Four lead batteries, 14.4 kg in all, should leave a wheelchair as one pack, pulled to the rear by hand. This piece carries them. Dimensions are from the centre line and the front edge of the deck.

- The deck is thin sheet with openings. Firm support exists only over the first 25 mm and from 280 to 305.
- Frame tubes at the rear leave 426 mm of width. Lower down, heads on the deck at ±200, 293 and at 196 to the right, 130 leave only 384 mm, centred.
- Two fixing heads, 8.4 mm across, stand on the deck at ±140, 12.5, and may locate the front. M4 thumb screws go down at ±140, 293, and need room for fingers.
- The batteries cover 312 × 196 mm, centred at 115. Hold-down straps, fuses and a plug are fastened from above: the straps by M5 at ±173, 66 and 164, and by M3 at ±74 and ±124, 7 and 223; each of two fuse holders by two M4, 60 mm apart; the plug's fixed half by two M3, 19 mm apart.
- The plug leaves rearward at 100 to the left and is 35 mm wide.
- A bow handle has M4 threads 96 mm apart. The pull is 100 N.
- The underside must slide.

Two a year.

With firm support only at front and rear, the floor spans 255 mm under some 150 N. In 2 mm sheet, 370 mm wide, that gives 4.8 N m and 19 MPa, with about 2 mm of sag even if the deck gives no help. Aluminium 5052-H32 carries this at 0.65 kg, where steel would weigh three times as much on a piece lifted by hand. It also folds well.

The piece is laser-cut with one fold. The rear wall stands 60 mm high, with the handle's holes 45 mm up; a 100 N pull there bends it with about 46 MPa. It is only 140 mm wide, which leaves the thumb screws and the plug free on either side.

Two open slots, 9 mm wide, in the front edge slip round the deck's fixing heads, so the front needs no screws. Straps, fuses and plug sit on eighteen clinch studs whose heads lie flush in the underside, so nothing scratches or catches as the pack slides. Corners are rounded to 6 mm.

The model, in CadQuery:

```python
"""Battery tray. Carries batteries, hold-down straps, fuses and plug as one pack."""

import math

import cadquery as cq

SIDES = (1, -1)  # left, right
SQ = 25
EDGE_BREAK = 0.3  # on the open cut edges of sheets that are too large to tumble
M4_HOLE = 4.5
REAR_RAIL_Y = 293  # middle of the firm support at the rear
DECK_L = REAR_RAIL_Y + SQ / 2
DECK_RIVET_X = 140
CELL_L = 151
CELL_W = 98
DIVIDER_T = 10
ROW_Y = (66, 164)
TRAY_T, TRAY_W, TRAY_R, TRAY_WALL_W, TRAY_WALL_H = 2, 370, 6, 140, 60  # the pack slides out to the rear on its tray
PACK_L, PACK_W, PACK_Y = 2 * CELL_L + DIVIDER_T, ROW_Y[1] - ROW_Y[0] + CELL_W, sum(ROW_Y) / 2
STRAP_X = (-124, -74, 74, 124)
STRAP_SCREW_X = PACK_L / 2 + 17
CROSS_SCREW_Y = PACK_W / 2 + 10
HANDLE_L = 96
HANDLE_Z = 45
STRING_FUSE_AT = ((-100, 258), (-50, 258))
PACK_SOCKET_AT = (100, 270)
PACK_STUD_PITCH = 19
FOOT_PITCH = 60
FRONT_RIVETS = [(s * DECK_RIVET_X, SQ / 2) for s in SIDES]
TRAY_SCREWS = [(s * DECK_RIVET_X, REAR_RAIL_Y) for s in SIDES]

CROSS_STUDS = [(x, PACK_Y + s * CROSS_SCREW_Y) for x in STRAP_X for s in SIDES]
STRAP_STUDS = [(s * STRAP_SCREW_X, y) for y in ROW_Y for s in SIDES]
HOLDER_STUDS = [(x, y + s * FOOT_PITCH / 2) for x, y in STRING_FUSE_AT for s in SIDES]
SOCKET_STUDS = [(PACK_SOCKET_AT[0] + s * PACK_STUD_PITCH / 2, PACK_SOCKET_AT[1] - 4) for s in SIDES]
TRAY_STUDS = {5: STRAP_STUDS, 4: HOLDER_STUDS, 3: SOCKET_STUDS + CROSS_STUDS}  # flush clinch studs, so that the tray slides
TRAY_WALL_Y = DECK_L + 2 * TRAY_T  # its outer face


def tray_floor():
    """Two slots in its front edge find the deck's rivet heads."""
    floor = (
        cq.Workplane("XY")
        .box(TRAY_W, DECK_L, TRAY_T, centered=(True, False, False))
        .edges("|Z")
        .fillet(TRAY_R)
    )
    for x, y in FRONT_RIVETS:
        slot = cq.Workplane("XY").center(x, 0).slot2D(2 * y + 9, 9, 90).extrude(TRAY_T)
        floor = floor.cut(slot)
    floor = floor.faces("|Z").edges().chamfer(EDGE_BREAK)
    for d, places in (*TRAY_STUDS.items(), (M4_HOLE, TRAY_SCREWS)):
        floor = floor.cut(cq.Workplane("XY").pushPoints(places).circle(d / 2).extrude(TRAY_T))
    return floor


def tray_wall():
    """The rear wall with its bend."""
    inner, outer = TRAY_T, 2 * TRAY_T  # bend radii
    diagonal = math.sqrt(0.5)
    wall = (
        cq.Workplane("YZ", origin=(-TRAY_WALL_W / 2, DECK_L, outer))
        .moveTo(0, -outer)
        .threePointArc((outer * diagonal, -outer * diagonal), (outer, 0))
        .lineTo(outer, TRAY_WALL_H - outer)
        .lineTo(inner, TRAY_WALL_H - outer)
        .lineTo(inner, 0)
        .threePointArc((inner * diagonal, -inner * diagonal), (0, -inner))
        .close()
        .extrude(TRAY_WALL_W)
    )
    wall = wall.edges("|Y").edges(">Z").fillet(TRAY_R)
    wall = wall.edges("|X").edges(">Z").chamfer(EDGE_BREAK)  # it runs on round the corners and down both ends
    root = cq.Workplane("XY", origin=(0, DECK_L - TRAY_T, 0)).box(
        TRAY_WALL_W, TRAY_T, TRAY_T, centered=(True, False, False)
    )  # the root of the bend
    return wall.union(root)


handle_holes = (
    cq.Workplane("XZ", origin=(0, TRAY_WALL_Y, HANDLE_Z))
    .pushPoints([(s * HANDLE_L / 2, 0) for s in SIDES])
    .circle(M4_HOLE / 2)
    .extrude(TRAY_T)
)

result = tray_floor().union(tray_wall()).cut(handle_holes)
```
